Works in a hydraulic door closer's cylinder, between its springs and its spindle. x runs along the bore from the spindle axis toward the springs, y from the bore axis toward the door leaf.
- Bore 32 H7.
- Pinion: module 1.25, 12 teeth, shift 0.3, 20°, 18.25 mm over the tips. The rack lies on its −y side. With the door shut, one tooth stands 71° from x toward −y. Its 18 mm thrust washers start 12 mm either side of the bore axis, the 22 mm bearing noses at 12.5 mm.
- Travel from door shut: 29.4 mm. Stops: −2.6 mm, against a post ending at x −62.6, and +31.5 mm, against the noses.
- Springs, 31 mm outside and 13.4 mm inside, meet it at x 18 with the door shut.
- Closing, it must uncover a 1.2 mm port at x −42 about 6 mm before shut and have covered one at −50 by 4.5 mm. A port at −58.5 stays open to the pressure side.
- Oil passes freely on opening and is held on closing, with relief between 50 and 100 bar.
- Rack force 5.6 kN; 500,000 cycles.

Rack teeth and sliding lands both need a hard surface, so I take 16MnCr5, turned, milled, broached, case-hardened and ground to 31.96 mm.

With the door shut the head face is at x −60 and the tail at 18, which makes it 78 mm long. The head land runs from 4.5 to 12.5 mm behind the face. Its rear edge reaches the port at −42 about 6 mm before shut, and its front edge has covered the port at −50 at 4.9 mm. Ahead of it the nose is reduced to 30 mm, so the port at −58.5 stays open. The land carries a groove for a glide ring and its O-ring.

The window is 53.5 mm long: 34.1 mm of travel plus the 18.25 mm pinion, with a little to spare. Flats 23 mm apart pass the washers, and their front ends meet the noses at +31.5 mm.

The head holds two 5 mm ball valves. The check valve opens toward the pressure side. The relief ball sits on a 118° cone, sealing 5.2 mm², so 41 N opens it at 79 bar.

The model, in CadQuery:

```python
"""Piston. Its x starts at the head face, which stands at PISTON_X from the spindle axis with the door shut."""

from math import pi, radians, tan
import cadquery as cq

EDGE = 0.4
BORE_D = 32
BLEND = 0.8
MODULE, TEETH, SHIFT, PRESSURE_ANGLE, BACKLASH = 1.25, 12, 0.3, 20, 0.06
PITCH_R = MODULE * TEETH / 2
TIP_R = PITCH_R + MODULE * (1 + SHIFT)
TOOTH_H = 2.25 * MODULE
PISTON_X = -60
PISTON_D, PISTON_L, WAIST_D, HEAD_LAND, TAIL_LAND, WAIST_RAMP = 31.96, 78, 30, (4.5, 12.5), 5.5, 2
SEAL_GROOVE_D = 27.1
SEAL_GROOVE_W = 2.2
WINDOW_X, WINDOW_Y, WINDOW_R, TAIL_HOLE_D = (19, 72.5), 10, 3, 12
RACK_Y, RACK_W = TIP_R - 2 * MODULE, 23  # its tooth tips; between the flats that pass the bearing noses
FLAT_X = (17.5, 74)  # the flats' ends; the first is the stop at full stroke
RACK_GAPS = range(-10, 3)  # from the one in mesh
DRILL_POINT = 118
CHECK_Y, CHECK_D, CHECK_L, CHECK_HOLE_D = 8.5, 6, 7.5, 3
CHECK_PIN_D = 2
CHECK_PIN_X = 2
CHECK_PIN_Y = 4.8
RELIEF_M, RELIEF_D, RELIEF_X, RELIEF_HOLE_D = 8, 6.8, 3.5, 2
RELIEF_TAP_X = 13
ARM_ANGLE = -71  # from x to a pinion tooth, with the door shut
POINT = 0.5 / tan(radians(DRILL_POINT / 2))  # a drill's point, in diameters
SEAL_X = sum(HEAD_LAND) / 2


def rack_window():
    """The piston's window with the rack along its -y side."""
    in_mesh = PITCH_R * radians(ARM_ANGLE + 90) - PISTON_X
    mouth = pi * MODULE / 2 + 2 * MODULE * tan(radians(PRESSURE_ANGLE)) + BACKLASH
    root = mouth - 2 * TOOTH_H * tan(radians(PRESSURE_ANGLE))
    window = (
        cq.Workplane("XY", origin=(WINDOW_X[0], -RACK_Y, 0))
        .box(WINDOW_X[1] - WINDOW_X[0], RACK_Y + WINDOW_Y, BORE_D, centered=(False, False, True))
        .edges("|Z and >Y").fillet(WINDOW_R)
        .edges("|Z and <Y").fillet(BLEND)
    )
    gap = (
        cq.Workplane("XY")
        .polyline([(-mouth / 2, 0), (-root / 2, -TOOTH_H), (root / 2, -TOOTH_H), (mouth / 2, 0)])
        .close()
        .extrude(BORE_D / 2, both=True)
        .edges("|Z and <Y").fillet(0.3 * MODULE)
        .val()
    )
    gaps = (
        cq.Workplane("XY")
        .pushPoints([(in_mesh + k * pi * MODULE, -RACK_Y) for k in RACK_GAPS])
        .eachpoint(lambda loc: gap.moved(loc))
    )
    return window.union(gaps)


land, waist, tail = PISTON_D / 2, WAIST_D / 2, PISTON_L - TAIL_LAND
front, rear = HEAD_LAND
groove = SEAL_GROOVE_D / 2

# two lands; the oil returns into the waist between them
piston = (
    cq.Workplane("XY")
    .polyline([
        (0, 0), (PISTON_L, 0),
        (PISTON_L, land - EDGE), (PISTON_L - EDGE, land), (tail, land), (tail - WAIST_RAMP, waist),
        (rear, waist), (rear, land - EDGE), (rear - EDGE, land),
        (SEAL_X + SEAL_GROOVE_W / 2, land), (SEAL_X + SEAL_GROOVE_W / 2, groove),
        (SEAL_X - SEAL_GROOVE_W / 2, groove), (SEAL_X - SEAL_GROOVE_W / 2, land),
        (front, land), (front, waist), (EDGE, waist), (0, waist - EDGE),
    ])
    .close()
    .revolve(360, (0, 0), (1, 0))
)
piston = piston.cut(rack_window())

# flats
flats = (
    cq.Workplane("XY")
    .pushPoints([(sum(FLAT_X) / 2, 0, side * land) for side in (1, -1)])
    .box(FLAT_X[1] - FLAT_X[0], BORE_D, PISTON_D - RACK_W)
)
piston = piston.cut(flats)

# check valve
check = (
    cq.Workplane("XY", origin=(0, CHECK_Y, 0))
    .polyline([
        (0, 0), (0, CHECK_D / 2), (CHECK_L, CHECK_D / 2),
        (CHECK_L + POINT * (CHECK_D - CHECK_HOLE_D), CHECK_HOLE_D / 2),
        (CHECK_L + WINDOW_X[0], CHECK_HOLE_D / 2), (CHECK_L + WINDOW_X[0], 0),
    ])
    .close()
    .revolve(360, (0, 0), (1, 0))
)
check_pin = (
    cq.Workplane("XZ", origin=(CHECK_PIN_X, CHECK_PIN_Y, 0))
    .circle(CHECK_PIN_D / 2)
    .extrude(-BORE_D)
)
piston = piston.cut(check).cut(check_pin)

# relief valve, its thread and the tail hole
relief = (
    cq.Workplane("XY")
    .polyline([
        (0, 0), (0, RELIEF_HOLE_D / 2),
        (RELIEF_X - POINT * (RELIEF_D - RELIEF_HOLE_D), RELIEF_HOLE_D / 2),
        (RELIEF_X, RELIEF_D / 2), (RELIEF_TAP_X, RELIEF_D / 2),
        (RELIEF_TAP_X, RELIEF_M / 2), (WINDOW_X[0], RELIEF_M / 2),
        (WINDOW_X[0], TAIL_HOLE_D / 2), (PISTON_L, TAIL_HOLE_D / 2), (PISTON_L, 0),
    ])
    .close()
    .revolve(360, (0, 0), (1, 0))
)
piston = piston.cut(relief)

result = piston
```
